A hinged lid for the electrics housing of an outdoor gate operator: IP44, sun and rain, mains parts inside. Origin: centre of the housing's underside, y toward the gate, z up.

- The fixed base's rim lies at z 25 in front and 139 at the back, joined by a steep part at y -42 that leans 4°, with 16 and 24 mm bends.
- On the rim stands a tongue 5 mm high, 208.8 × 148.8 mm outside at z 25, leaning in 0.6°. A 3 × 3 mm foam strip must seal on it.
- Inside, a 40 mm capacitor at (77, -46) reaches z 160. An upright control board, x ±80 and y 62 to 63.6, reaches z 153.
- Hinge: axis y 84, z 139; M4 screws between lugs 5.5 mm apart at x ±45; stop shelves 7.5 mm below the axis. It opens 91.5°, and the open edge may be pulled with 50 N.
- Lock: 19 mm barrel with 16 mm flats, front centre, z 52.
- 4,000 a year.

Sun, rain and mains parts lead to a UV-stabilised, flame-retardant PC-ABS, injection moulded with 2.5 mm walls. Its top is at z 171, which leaves 8.5 mm over the capacitor's middle.

The lower edge follows the rim's S and widens into a lip that laps the tongue, so rain runs off outside. The lip's recess is 7 mm deep. With the tongue 5 mm high, 2 mm remain for the 3 mm foam, a squeeze of a third.

Two 4.5 mm arms reach back to the hinge, and their heels land on the shelves when the lid is open. A 50 N pull at 165 mm puts about 4 Nm on each arm, some 8 MPa at its root. Two ribs per arm carry this into the top. They pass 1.5 mm above the control board, so they can't be made deeper.

A slide forms the lock's double-D hole, which keeps the barrel from turning. The hinge holes are drilled in line. The top has a shallow field for a label.

CAD program (CadQuery, mm):

```python
"""Cover. The housing's underside, z 0 in the brief, is at z 215 here; x and y are the same."""

from math import cos, radians, tan
import cadquery as cq

UP = (0, 0, 1)
DOWN = (0, 0, -1)
RIGHT = (1, 0, 0)
FAR = 130  # beyond every wall
SKIN = 2.5
SKIN_DRAFT = 0.6
TOP_Z = 386
BOX_X, BOX_Y, BOX_R = 102.5, 72.5, 6  # the base at its floor
SEAM_LOW, SEAM_HIGH = 240, 354
SEAM_Y, SEAM_LEAN, SEAM_RADII = -42, 4, (16, 24)  # the joint's S-bend
LEDGE = 3
LAP = 7
LIP_OUT = 5
COVER_OUT = 1.9
HINGE_X = 45
HINGE_Y = 84
HINGE_Z = SEAM_HIGH
ARM_R = 5
ARM_T = 4.5
HEEL = 7.5
HINGE_EYE = 4.2
LOCK_Z, LOCK_D, LOCK_AF = 267, 19, 16
BADGE = (64, 41, 60, 42)  # label field: middle, size


def block(x, y, z, r=0, draft=0):
    """Extrudes a rounded rectangle from z[0] to z[1], narrowing by the draft."""
    outline = cq.Sketch().rect(abs(x[1] - x[0]), abs(y[1] - y[0]))
    if r:
        outline = outline.vertices().fillet(r).reset()
    plane = cq.Plane(((x[0] + x[1]) / 2, (y[0] + y[1]) / 2, z[0]), RIGHT, UP if z[1] > z[0] else DOWN)
    return cq.Workplane(plane).placeSketch(outline).extrude(abs(z[1] - z[0]), taper=draft)


def trim(body, at, way):
    """Keeps what lies beyond a plane, on the side its normal points to."""
    keep = cq.Workplane(cq.Plane(at, RIGHT, way)).rect(4 * FAR, 4 * FAR).extrude(4 * FAR)
    return body.intersect(keep)


def span(middle, size):
    return middle - size / 2, middle + size / 2


def under_seam(lift):
    """What lies under the S-shaped joint of base and cover, moved toward the cover by so much."""
    lean, middle = tan(radians(SEAM_LEAN)), (SEAM_LOW + SEAM_HIGH) / 2
    steep = [(SEAM_Y - lift / cos(radians(SEAM_LEAN)) + (z + lift - middle) * lean, z + lift) for z in (SEAM_LOW, SEAM_HIGH)]
    below = (
        cq.Workplane("YZ")
        .polyline([(-FAR, 0), (FAR, 0), (FAR, SEAM_HIGH + lift), steep[1], steep[0], (-FAR, SEAM_LOW + lift)])
        .close()
        .extrude(FAR + 20, both=True)
    )
    for corner, r in zip(steep, (SEAM_RADII[0] - lift, SEAM_RADII[1] + lift)):
        below = below.edges("|X").edges(cq.selectors.NearestToPointSelector((0, *corner))).fillet(r)
    return below


def hood(out, top=TOP_Z):
    """The cover's outline, grown by so much; it narrows upward."""
    out += LEDGE * tan(radians(SKIN_DRAFT))
    return block((-BOX_X - out, BOX_X + out), (-BOX_Y - out, BOX_Y + out), (SEAM_LOW - LEDGE, top), BOX_R + out, SKIN_DRAFT)


def crown(inset):
    """The cover's body, with a bevel along the front and round edges."""
    top, front = TOP_Z - inset, -BOX_Y - COVER_OUT + (TOP_Z - SEAM_LOW) * tan(radians(SKIN_DRAFT))
    body = hood(COVER_OUT - inset, top).faces(">Z").edges().fillet(4 - inset)
    return trim(body, (0, front + 8 + inset * 2 ** 0.5, TOP_Z), (0, 1, -1))


def lock_hole():
    """The double-D hole of a 19 mm cam lock."""
    outline = cq.Sketch().circle(LOCK_D / 2 + 0.15).rect(LOCK_AF + 0.3, 30, mode="i")
    return cq.Workplane("XZ", origin=(0, 2 - BOX_Y, LOCK_Z)).placeSketch(outline).extrude(FAR)


def pivot_arms():
    """On the cover's back; their heels meet the shelves."""
    arms = cq.Workplane()
    for x in (-HINGE_X, HINGE_X):
        arms = arms.union(
            block(span(x, ARM_T), (BOX_Y - 3, HINGE_Y + HEEL - 0.1), (SEAM_HIGH, TOP_Z - 0.5), 1, SKIN_DRAFT)
        ).union(
            block(span(x, ARM_T), span(HINGE_Y, 2 * ARM_R + 0.2), (SEAM_HIGH, HINGE_Z - ARM_R), 1, SKIN_DRAFT)
        )
    return trim(arms, (0, BOX_Y, TOP_Z - 1.5), (0, -3, -4))


def arm_ribs():
    """Carry the arms' load into the cover's top."""
    ribs = cq.Workplane()
    for x in (*span(-HINGE_X, 5), *span(HINGE_X, 5)):
        ribs = ribs.union(block(span(x, 2), (-40, BOX_Y - 1), (TOP_Z - 2, TOP_Z - 16.5), draft=SKIN_DRAFT))
    return trim(ribs, (0, -40, TOP_Z - SKIN - 1), (0, 1, 7))


def cover_moulding():
    lip = hood(LIP_OUT).intersect(under_seam(LAP + SKIN))
    lap = hood(LIP_OUT - SKIN).intersect(under_seam(LAP))
    return (
        crown(0)
        .union(lip)
        .cut(under_seam(0))
        .union(pivot_arms())
        .cut(crown(SKIN))
        .cut(lap)
        .union(arm_ribs())
        .cut(block(span(BADGE[0], BADGE[2]), span(BADGE[1], BADGE[3]), (TOP_Z, TOP_Z - 0.4), 1))
        .cut(lock_hole())
    )


hinge_hole = cq.Workplane("YZ", origin=(-FAR, HINGE_Y, HINGE_Z)).circle(HINGE_EYE / 2).extrude(2 * FAR)

result = cover_moulding().cut(hinge_hole)
```
